- A thumb presses this part to free a half nut from a syringe pump's lead screw, so that the pusher block slides by hand.
- Heights count from the screw's axis. The nut ends in two flat legs, 13.6 mm wide: one 3.8 to 11.8 mm above the axis, one 3.8 to 7.4 mm below.
- The upper leg has a pocket centred 7.8 mm up: 6.2 mm along the screw, 4.8 high, 5 deep. A 2.5 mm hole runs on through its 3 mm floor, toward the nut's spring.
- At rest the legs stand 2 mm out of the block. The nut may go in by 2 mm and no further.
- The legs' window in the block reaches from 8.6 mm below to 13 above, the face round it from 15 below to 20 above.
- The spring, level with the pocket, resists with 15 N, and 18 N when pressed.
- It is wiped with water or 70% ethanol.
- 3,000 a year.

The button has to bring 18 N from a thumb onto both legs, and stop the nut after 2 mm. I mould it in acetal, which stands ethanol and takes a self-tapping screw.

A plate of 14 x 31 x 3.5 mm covers the ends of both legs. It reaches from 13 mm below the axis to 18 above, so it laps the window by 4.4 and 5 mm. Those laps meet the block's face after 2 mm and are the stop.

A tongue of 6 x 4.6 x 5 mm fills the pocket with 0.2 mm of play, and keeps the button from turning on its single screw. That 2.2 mm screw comes from the spring's side into a 1.85 mm hole. The hole ends 1.3 mm under the outer face, so the face stays closed. A thumb on the top edge levers about the upper leg and pulls the screw with 18 x 6.2 / 4 = 28 N, which 4.7 mm of full thread holds.

The outer edges are rounded by 1 mm for the thumb.

CAD program (build123d, mm):

```python
"""Nut button. z = 0 on the nut's legs, y = 0 level with the screw"""

from math import radians, tan
from build123d import *

DRAFT = 1
NUT_W = 14
SPRING_Z = 7.8
BUTTON = (NUT_W, 31, 3.5)
TONGUE = (6, 4.6, 5)
UP = (Align.CENTER, Align.CENTER, Align.MIN)


def span(u0, u1, v0, v1, radius=0, mode=Mode.ADD):
    """A rectangle between its edges."""
    with Locations(((u0 + u1) / 2, (v0 + v1) / 2)):
        RectangleRounded(abs(u1 - u0), abs(v1 - v0), radius, mode=mode) if radius else Rectangle(abs(u1 - u0), abs(v1 - v0), mode=mode)


def cored(d, depth):
    """A hole with draft, d at its mouth: upward from its place, or downward if the depth is negative."""
    Cone(d / 2, d / 2 - abs(depth) * tan(radians(DRAFT / 2)), abs(depth), rotation=(180 * (depth < 0), 0, 0), align=UP, mode=Mode.SUBTRACT)


width, height, thick = BUTTON
with BuildPart() as button:
    with BuildSketch() as face:
        span(-width / 2, width / 2, -13, height - 13)
        fillet(face.vertices().group_by(Axis.Y)[-1], width / 2 - 0.5)
        fillet(face.vertices().group_by(Axis.Y)[0], 1.5)
    extrude(amount=thick, taper=DRAFT)
    fillet(button.edges().group_by(Axis.Z)[-1], 1)
    with BuildSketch():
        with Locations((0, SPRING_Z)):
            RectangleRounded(*TONGUE[:2], 1)
    extrude(amount=-TONGUE[2], taper=DRAFT / 2)
    with Locations((0, SPRING_Z, -TONGUE[2])):
        cored(1.85, TONGUE[2] + 2.2)

result = button.part
```
